When a robot's wrist is bolted to its reducer, a pin must set the angle between them.
- Both holes are Ø4 H7, 19 mm from the axis. The reducer's is 4.5 mm deep and the wrist's goes through 6.5 mm.
- A Ø12 spigot with 0.04 mm of play already centres the wrist. The two hole distances can differ by 0.06 mm.
- The pin stays in the wrist when the joint is opened. No pressing force may go through the reducer.
- Torque is carried by the joint's screws, not by the pin. Angular play up to 0.2° is taken out when the axis is zeroed.
- 300 a year.

The spigot centres and the pin should only clock. A full round head with 0.04 mm of play gives way by just 0.02 mm each way, so with holes 0.06 mm apart it would fight the spigot. I use a diamond pin, bought hardened and ground, 8 mm long.

Its head is Ø3.96 and bears on two lands 1 mm wide that face across the radius. Along the radius it can then float by 0.04 x 4/(2 x 1) = 0.08 mm each way. Across it, pin and spigot each give way by 0.02 mm each way, so the wrist can turn by (0.02 + 0.02)/19, or 0.12°, to either side: 0.24° from end to end. As drawn, that misses the 0.2° allowed. The head must be ground to Ø3.98, with lands 0.5 mm wide. The play is then 2 x (0.01 + 0.02)/19, or 0.18°, which zeroing removes, and the float along the radius stays at 0.02 x 4/(2 x 0.5) = 0.08 mm each way.

The round shank is ground to p6 and pressed into the bare wrist. The head only slips into the reducer, so no press force reaches it. It stands out 4 mm and leaves 0.5 mm below it in the blind hole.

The part in CadQuery (millimetres):

```python
"""J5 dowel. Its head points to -z, and bears only on two lands, which face along y. Its round shank starts a lead-in above z = 0."""

import math
import cadquery as cq

FIT = 0.04
LEAD_IN = 0.5  # from the joint's face, z = 0, to the start of the shank inside the wrist's hole
DOWEL_PRESS, DOWEL_LAND = 0.02, 0.25  # it is a diamond pin: its shank's oversize, and its lands' width as a share of its diameter

d = 4

head, shank, land = (d - FIT) / 2, (d + DOWEL_PRESS) / 2, DOWEL_LAND * d / 2
shoulder = math.sqrt(head ** 2 - land ** 2)
chamfer = d / 10

pin = (
    cq.Workplane("XZ")
    .polyline([
        (0, -d), (head - chamfer, -d), (head, -d + chamfer), (head, LEAD_IN),
        (shank, LEAD_IN), (shank, d - chamfer), (shank - chamfer, d), (0, d),
    ])
    .close()
    .revolve(360, (0, 0), (0, 1))
)
for way in (1, -1):
    half = [(way * land, shoulder), (way * land, d), (way * d, d)]
    relief = (
        cq.Workplane("XY", origin=(0, 0, -d))
        .polyline([(way * 0.8 * head, 0)] + half + [(x, -y) for x, y in half[::-1]])
        .close()
        .extrude(d + LEAD_IN)
    )
    pin = pin.cut(relief)

result = pin
```
